One motor shaft in a pool robot has to drive two toothed belts, one to the front axle and one to the rear, plus the gear of a brush. Your part does the sharing.

Shaft: 10 mm, 8.5 mm over the flat, 60 rpm both ways, 3 N m rated and 3.5 N m at the limit. Belts: round-tooth, 5 mm pitch, 9 mm wide, running to 36-tooth pulleys; the axles should turn at about 32 rpm.

Positions along the shaft, outward from the brush gear's outer face: belt centres at 6.5 and 19 mm, a loose end flange at 24.5 mm. That flange needs something to centre it. The gear can take up to 4 mm of your part into its hub and must get its torque there, as its own grip on the shaft is short.

Everything runs in chlorinated water. 20,000 pieces a year.

The speeds call for 60 x 19/36 = 31.7 rpm, so both tracks have 19 teeth. If a single belt took all 3.5 N m, it would pull 230 N at the 15.1 mm pitch radius.

I mould the pulley in acetal, which runs wet and keeps its size. Each track is 11 mm wide for the 9 mm belt. Between them stands a flange, 35 mm across and 1.5 mm thick, which keeps the belts apart. The tool parts there, and both tracks taper away from it by 0.6 degrees.

The inner track runs on for 5 mm: 1 mm of gap and 4 mm inside the gear. The belt teeth thus serve as the spline, without a second profile.

Ring-shaped pockets from both ends leave 2.5 mm round the shaft and about 2.4 mm under the grooves near the flange, which limits sinking. The outer pocket also centres the end flange.

The model, in FreeCAD:

```python
"""Drive pulley. z runs outward along the shaft, from the middle of the flange between the two belts, 12.75 mm outward of the brush gear's outer face."""

import math
import FreeCAD as App
import Part
from FreeCAD import Vector

WALL = 2.5  # covers and small mouldings
DRAFT = 1
PIN_DRAFT = 0.6  # bosses, core pins and guides
WHEEL_R = 80
AXLE_Y = 104
BELT_PITCH = 5
BELT_LAND = 0.57
BELT_TOOTH_R = 1.49
HTD_ROOT, HTD_DEPTH, HTD_FLANK = 2.9, 2.2, 6  # grooves of the pulleys
DRIVE_TEETH, AXLE_TEETH = 19, 36
DRIVE_R, PULLEY_R = (n * BELT_PITCH / (2 * math.pi) for n in (DRIVE_TEETH, AXLE_TEETH))
MODULE = 1.25
GEAR_TEETH = 90
PINION_TEETH = 17
BRUSH_Z = 22.75  # the bristles still press on the floor when the stretched tyres have lifted the robot
DRIVE_Z = BRUSH_Z + MODULE * (GEAR_TEETH + PINION_TEETH) / 2
GEAR_X, GEAR_W, SPLINE_L = -139, 7.5, 4
PULLEY_W = 11
PULLEY_FLANGE = 1.5
PULLEY_X = (GEAR_X - GEAR_W - 1, GEAR_X - GEAR_W - 1 - PULLEY_W - PULLEY_FLANGE)  # inner edges of the two belt tracks
DRIVE_SHAFT = (10, 8.5)


def lean(angle, depth):
    return depth * math.tan(math.radians(angle))


def outline(corners, inset=0, z=0):
    """The convex anticlockwise polygon with its corners rounded, moved inward by inset."""
    points, bends = [Vector(x, y, z) for x, y, _ in corners], []
    for k, (_, _, r) in enumerate(corners):
        a = (points[k] - points[k - 1]).normalize()
        b = (points[(k + 1) % len(points)] - points[k]).normalize()
        turn = math.atan2(a.cross(b).z, a.dot(b))
        inward = Vector(-a.y - b.y, a.x + b.x, 0).normalize()
        corner = points[k] + inward * (inset / math.cos(turn / 2))
        r = max(r - inset, 0.4) if r else 0
        reach = r * math.tan(turn / 2)
        bends.append((corner - a * reach, corner + inward * (r / math.cos(turn / 2) - r), corner + b * reach))
    edges = []
    for k, (start, middle, end) in enumerate(bends):
        edges.append(Part.LineSegment(bends[k - 1][2], start).toShape())
        if (end - start).Length > 1e-6:
            edges.append(Part.Arc(start, middle, end).toShape())
    return Part.Wire(edges)


def ruled(a, b):
    """The solid between two like outlines, with true planes for its flat sides."""
    faces = []
    for face in Part.makeLoft([a, b], True, True).Faces:
        straight = all((e.Vertexes[-1].Point - e.Vertexes[0].Point).Length > e.Length - 1e-7 for e in face.Edges)
        if straight:
            points = [v.Point for v in face.OuterWire.OrderedVertexes]
            face = Part.Face(Part.makePolygon(points + points[:1]))
        faces.append(face)
    solid = Part.Solid(Part.Shell(faces))
    if solid.Volume < 0:
        solid.reverse()
    return solid


def drafted(corners, z0, z1, draft=DRAFT):
    """A prism from z0 to z1 that narrows toward z1 by the draft."""
    return ruled(outline(corners, 0, z0), outline(corners, lean(draft, abs(z1 - z0)), z1))


def peg(d, z0, z1, draft=PIN_DRAFT):
    """A round boss or core pin, d across at z0, that narrows toward z1 by the draft."""
    height = abs(z1 - z0)
    return Part.makeCone(d / 2, d / 2 - lean(draft, height), height, Vector(0, 0, z0), Vector(0, 0, math.copysign(1, z1 - z0)))


def d_bore(d, flat, z0, z1, draft):
    """The room for a shaft with a flat toward +x, narrowest at z0."""
    x = flat - d / 2
    side = Part.makePolygon([
        Vector(-2 * d, -d, z0),
        Vector(x, -d, z0),
        Vector(x + lean(draft, abs(z1 - z0)), -d, z1),
        Vector(-2 * d, -d, z1),
        Vector(-2 * d, -d, z0),
    ])
    return peg(d, z0, z1, -draft).common(Part.Face(side).extrude(Vector(0, 2 * d, 0)))


def pulley_track(teeth, z0, z1, first=0):
    """An HTD toothed face that narrows toward z1."""
    r = teeth * BELT_PITCH / (2 * math.pi) - BELT_LAND
    root, mouth, bend = r - HTD_DEPTH, HTD_ROOT / 2 + lean(HTD_FLANK, HTD_DEPTH + 1), BELT_TOOTH_R
    groove = drafted([(root, -HTD_ROOT / 2, bend), (r + 1, -mouth, 0), (r + 1, mouth, 0), (root, HTD_ROOT / 2, bend)], z0, z1, -PIN_DRAFT)
    grooves = [groove.rotated(Vector(0, 0, 0), Vector(0, 0, 1), k * 360 / teeth) for k in range(teeth)]
    return peg(2 * r, z0, z1).cut(grooves).rotated(Vector(0, 0, 0), Vector(0, 0, 1), first)


# the belt's straight run from the axle's pulley to the drive's
span = Vector(-AXLE_Y, DRIVE_Z - WHEEL_R, 0)
slant = math.asin((DRIVE_R - PULLEY_R) / span.Length)
heading = (math.atan2(span.y, span.x) - slant) % math.tau
run = span.Length * math.cos(slant)

FIRST_TOOTH = (math.pi - heading) * PULLEY_R  # along the belt: a tooth lies on top of the axle's pulley
DRIVE_GROOVE = math.degrees(heading + (FIRST_TOOTH - run) / DRIVE_R)
SPLINE_X = GEAR_X - GEAR_W + SPLINE_L
DRIVE_MIDDLE_X = PULLEY_X[1] + PULLEY_FLANGE / 2


def inner_track():
    """The front belt's track on the drive pulley, which runs on into the brush gear as a spline."""
    return pulley_track(DRIVE_TEETH, -PULLEY_FLANGE / 2, DRIVE_MIDDLE_X - SPLINE_X, DRIVE_GROOVE)


def ring_pocket(inner, outer, floor, mouth):
    """A drafted groove between two radii that opens toward mouth."""
    return peg(2 * outer, floor, mouth, -DRAFT).cut(peg(2 * inner, floor, mouth, DRAFT))


def shaft_bore(shaft, z0, z1):
    """The bore for a motor's shaft and its flat, narrowest at z0."""
    return d_bore(shaft[0] + 0.06, shaft[1] + 0.06, z0, z1, PIN_DRAFT)


half = PULLEY_FLANGE / 2
flange = Part.makeCylinder(DRIVE_R + 2.5, PULLEY_FLANGE, Vector(0, 0, -half))
pulley = flange.multiFuse([inner_track(), pulley_track(DRIVE_TEETH, half, half + PULLEY_W, -DRIVE_GROOVE)]).removeSplitter()
for end in (half + PULLEY_W, DRIVE_MIDDLE_X - SPLINE_X):
    pulley = pulley.cut(ring_pocket(DRIVE_SHAFT[0] / 2 + WALL, DRIVE_R - 5.2, math.copysign(WALL / 2, end), end))
    pulley = pulley.cut(shaft_bore(DRIVE_SHAFT, 0, end))

result = pulley
Part.show(result)
```
